- Closes the 80 mm bore in the middle of a robot's joint, where grease for the reducer goes in. The same piece serves shoulder and elbow.
- Seat: a flat web round the bore, with four M6 threads on a 110 mm circle.
- Neighbours: at the elbow, screw heads leave a free circle of 146 mm round the bore.
- The web lies at the bottom of a recess, 28 mm deep at the elbow and 30 at the shoulder. A grease gun must still get at an M6 nipple, which stands 11 mm high.
- Grease tight with sealant; no load but the gun's pressure.
- Indoors, with paper dust.
- 600 a year.

The grease gun decides the shape. A flat lid would leave the nipple at the bottom of a recess up to 30 mm deep. So the middle rises as a cone to 20 mm, and the nipple's head ends 31 mm up, just outside the mouth.

The flange is 130 mm across and 10 mm thick. That stays 8 mm clear of the elbow's screw heads and gives sealant a wide face on the web. A spigot 6 mm long and 0.05 mm smaller than the bore centres it. The cone starts at 92 mm, inside the heads of the four M6 screws.

Everything but the screw holes is round and on one axis, so it is turned from C45 bar, then drilled. The nipple's thread is 8 mm deep, and a 4 mm hole leads on through the cap into the bore. Zinc plating keeps rust off.

The part in build123d (millimetres):

```python
"""Hub cap."""

import math
from typing import NamedTuple
from build123d import *

WAYS = {"+X": (1, 0, 0), "-X": (-1, 0, 0), "+Y": (0, 1, 0), "-Y": (0, -1, 0), "+Z": (0, 0, 1), "-Z": (0, 0, -1)}
PITCH = {3: 0.5, 4: 0.7, 5: 0.8, 6: 1, 8: 1.25, 10: 1.5, 12: 1.75, 16: 2, 20: 2.5}
CLEARANCE = {3: 3.4, 4: 4.5, 5: 5.5, 6: 6.6, 8: 9, 10: 11, 12: 13.5, 16: 17.5, 20: 22}  # ISO 273
COUNTERBORE = {3: 6.5, 4: 8, 5: 10, 6: 11, 8: 15, 10: 18, 12: 20, 16: 26, 20: 36}
STOCK = 4  # on the cast faces that are machined
LEAD_IN = 0.6
EDGE_BREAK = 0.4
PILOT_PLAY = 0.05  # comes off each spigot
CLIP_PLAY = 0.1  # of a circlip in its groove
STANDING = (Align.CENTER, Align.CENTER, Align.MIN)


def on(way, x=0, y=0, z=0):
    """The face through a point that looks the named way."""
    return Plane((x, y, z), x_dir=(0, 0, 1) if way[1] == "X" else (1, 0, 0), z_dir=WAYS[way])


def polar(radius, angle):
    return radius * math.cos(math.radians(angle)), radius * math.sin(math.radians(angle))


def circle(d, count, first=0.5):
    """Even places on a circle, the first so many pitches from the face's x."""
    return [polar(d / 2, 360 * (k + first) / count) for k in range(count)]


def steps(start, *lengths):
    """Points (diameter, z) of a stepped outline, from pairs of a diameter and the z where it ends."""
    starts = [start, *(z for _, z in lengths)]
    return [p for z0, (d, z1) in zip(starts, lengths) for p in ((d, z0), (d, z1))]


CENTRE = [(0, 0)]


class Holes(NamedTuple):
    """Drilled, tapped or reamed into a face; a counterbore of diameter sink clears what stands above that face."""
    face: Plane
    at: list
    d: float
    depth: float
    kind: str = "drill"
    through: bool = True
    sink: float = 0
    above: float = 0

    @property
    def drilled(self):
        """Depth of the drill's full diameter."""
        return self.depth + (0 if self.through else {"drill": 0, "ream": 2, "tap": 2.5 * PITCH.get(self.d, 0)}[self.kind])


class Seat(NamedTuple):
    """A round pocket in a face, opened from a hole of diameter rough; a fit is H7 and has a lead-in."""
    face: Plane
    d: float
    depth: float
    rough: float = 0
    fit: bool = True


class Facing(NamedTuple):
    """A ring faced down to a plane; with spigot, what lies inside it stays as a register."""
    face: Plane
    d: float
    inner: float = 0
    stock: float = STOCK
    spigot: bool = False


class Flat(NamedTuple):
    """A rectangle with round corners, milled down to a plane; with rim, there is metal only so far in from its edge."""
    face: Plane
    width: float
    height: float
    radius: float
    stock: float = STOCK
    rim: float = 0


class Rim(NamedTuple):
    """Broken edges in a plane: the mouths of the openings at these places and the outlines of their faces, or else the outlines of all its faces.
    One that isn't drawn is cut all the same"""
    face: Plane
    at: list = []
    outline: bool = True
    drawn: bool = True

    def wires(self, faces):
        """The outlines, and the mouths."""
        flats = [f for f in faces.filter_by(GeomType.PLANE) if f.normal_at().dot(self.face.z_dir) > 0.9999 and abs(self.face.to_local_coords(f.center()).Z) < 0.01]
        openings = [(f, wire) for f in flats for wire in f.inner_wires()]
        chosen = [min(openings, key=lambda opening: (opening[1].bounding_box().center() - self.face.from_local_coords(place)).length) for place in self.at]
        outlines = [f.outer_wire() for f in flats if self.outline and (not chosen or any(f is host for host, _ in chosen))]
        return outlines, [wire for _, wire in chosen]


class Groove(NamedTuple):
    """For a circlip that lies on the face, in a bore or on a shaft of diameter seat."""
    face: Plane
    seat: float
    clip: tuple

    @property
    def inside(self):
        return self.clip.outside - self.seat < self.seat - self.clip.bore

    @property
    def d(self):
        return self.clip.outside if self.inside else self.clip.bore

    @property
    def width(self):
        return round(self.clip.width + CLIP_PLAY, 2)

    @property
    def land(self):
        """Its floor on a piece that lies along z: diameter, from, to."""
        return self.d, *sorted(self.face.offset(z).origin.Z for z in (0, self.width))


class Key(NamedTuple):
    """DIN 6885 A, or B with square ends, with the depths of its seat in the shaft and of its way in the hub."""
    width: float
    height: float
    length: float
    seat: float
    way: float
    square: bool = False

    @property
    def slot(self):
        return self.length + self.width * self.square


class Keyseat(NamedTuple):
    """On the +x side of a shaft of diameter d, with its middle at z; it may run into a shoulder of some height."""
    key: Key
    d: float
    z: float
    shoulder: float = 0


class Bolts(NamedTuple):
    """A pattern of cap screws that clamp a thickness grip to a tapped face."""
    size: int
    length: int
    grip: float
    at: list

    def clear(self, face, above=0, depth=None):
        return Holes(face, self.at, CLEARANCE[self.size], depth or self.grip, sink=COUNTERBORE[self.size] if above else 0, above=above)

    def tapped(self, face, through=0):
        return Holes(face, self.at, self.size, through or math.ceil(self.length - self.grip + 1.6 * PITCH[self.size]), "tap", bool(through))

    @property
    def from_below(self):
        return self._replace(at=[(x, -y) for x, y in self.at])

    def places(self, tapped_face):
        return [tapped_face * Pos(u, v, self.grip) for u, v in self.at]


class Turned(NamedTuple):
    """Outside and bore as points (diameter, z) with z rising; square outer corners are chamfered by edge."""
    outside: list
    bore: list = []
    edge: float = LEAD_IN

    @property
    def outline(self):
        """The half section as points (radius, z), anticlockwise."""
        bore = self.bore or [(0, self.outside[0][1]), (0, self.outside[-1][1])]
        loop, out = [Vector(d / 2, z) for d, z in self.outside + bore[::-1]], []
        for before, p, after in zip(loop[-1:] + loop, loop, loop[1:] + loop[:1]):
            a, b = p - before, after - p
            size = min(self.edge, 0.45 * a.length, 0.45 * b.length)
            square = p.X > 0 and size > 0.15 and a.normalized().cross(b.normalized()).Z > 0.99
            out += [p - a.normalized() * size, p + b.normalized() * size] if square else [p]
        return [(p.X, p.Y) for p in out]


NIPPLE = 6


def grease_port(face, wall, above=0):
    """The thread for a nipple or a vent, on a spot face if metal stands above it, and the passage through the wall."""
    return [Holes(face, CENTRE, NIPPLE, 8, "tap", False, 18 if above else 0, above), Holes(face, CENTRE, 4, wall)]


HUB_BORE = 80
HUB_CAP_BOLTS = Bolts(6, 20, 10, circle(110, 4))
HUB_CAP = Turned([*steps(-6, (HUB_BORE - PILOT_PLAY, 0), (130, 10)), (92, 10), (76, 20)], edge=1)
HUB_CAP_CUTS = [HUB_CAP_BOLTS.clear(on("+Z", z=10)), *grease_port(on("+Z", z=20), 26)]


def rod(d, z0, z1, face=Plane.XY, at=CENTRE, mode=Mode.ADD):
    with Locations(face.offset(z0)), Locations(*at):
        Cylinder(d / 2, z1 - z0, align=STANDING, mode=mode)


def bore(d, z0, z1, face=Plane.XY, at=CENTRE):
    rod(d, z0, z1, face, at, Mode.SUBTRACT)


def block(width, height, radius, z0, z1, face=Plane.XY, at=CENTRE, taper=0, mode=Mode.ADD):
    """A rectangle with round corners, extruded from z0 to z1."""
    for place in at:
        with BuildSketch(face.offset(z0), mode=Mode.PRIVATE) as outline, Locations(place):
            RectangleRounded(width, height, radius) if radius else Rectangle(width, height)
        extrude(outline.sketch, z1 - z0, taper=taper, mode=mode)


def spun(points, face=Plane.XY, mode=Mode.ADD):
    """Points (diameter, z) or (diameter, z, fillet), revolved about the face's normal."""
    with BuildSketch(Plane(face.origin, face.x_dir, -face.y_dir), mode=Mode.PRIVATE) as half:
        with BuildLine():
            Polyline([(d / 2, z) for d, z, *_ in points], close=True)
        make_face()
        for d, z, radius in (p for p in points if len(p) == 3):
            fillet(half.vertices().sort_by_distance((d / 2, z, 0))[0], radius)
    revolve(half.sketch, Axis(face.origin, face.z_dir), mode=mode)


def turn(shape):
    spun([(2 * r, z) for r, z in shape.outline])


def key_shape(seat, height, mode):
    with BuildSketch(on("+X", seat.d / 2 - seat.key.seat, 0, seat.z), mode=Mode.PRIVATE) as outline:
        Rectangle(seat.key.length, seat.key.width) if seat.key.square and mode == Mode.ADD else SlotOverall(seat.key.slot, seat.key.width)
    extrude(outline.sketch, height, mode=mode)


def machine(cuts):
    """Takes a piece's list of faces, seats and holes out of it."""
    for c in cuts:
        if isinstance(c, Flat):
            block(c.width, c.height, c.radius, 0, c.stock + 1, c.face, mode=Mode.SUBTRACT)
        elif isinstance(c, Facing):
            inside = [(c.inner - 2 * LEAD_IN - 2, c.stock + 1), (c.inner, c.stock - LEAD_IN)] if c.spigot else [(c.inner, c.stock + 1)]
            spun([(c.inner, 0), (c.d, 0), (c.d, c.stock + 1), *inside], c.face, Mode.SUBTRACT)
        elif isinstance(c, Seat):
            mouth = [(c.d, -LEAD_IN), (c.d + 2 * LEAD_IN + 0.4, 0.2)] if c.fit else [(c.d, 0.2)]
            spun([(0, -c.depth), (c.d, -c.depth), *mouth, (0, 0.2)], c.face, Mode.SUBTRACT)
        elif isinstance(c, Groove):
            clear = c.seat + (-1 if c.inside else 1)
            spun([(c.d, 0), (clear, 0), (clear, c.width), (c.d, c.width)], c.face, Mode.SUBTRACT)
        elif isinstance(c, Rim):
            if c.drawn:
                chamfer([edge for wires in c.wires(faces()) for wire in wires for edge in wire.edges()], EDGE_BREAK)
        elif isinstance(c, Keyseat):
            key_shape(c, c.key.height + c.shoulder, Mode.SUBTRACT)
        else:
            if c.sink:
                bore(c.sink, 0, c.above, c.face, c.at)
            if c.d:
                bore(c.d, -c.depth, 0, c.face, c.at)
            if c.drilled > c.depth:
                bore(c.d - (PITCH[c.d] if c.kind == "tap" else 0.2), -c.drilled, -c.depth, c.face, c.at)


shape = HUB_CAP
cuts = HUB_CAP_CUTS

with BuildPart() as piece:
    turn(shape)
    machine(cuts)

result = piece.part
```
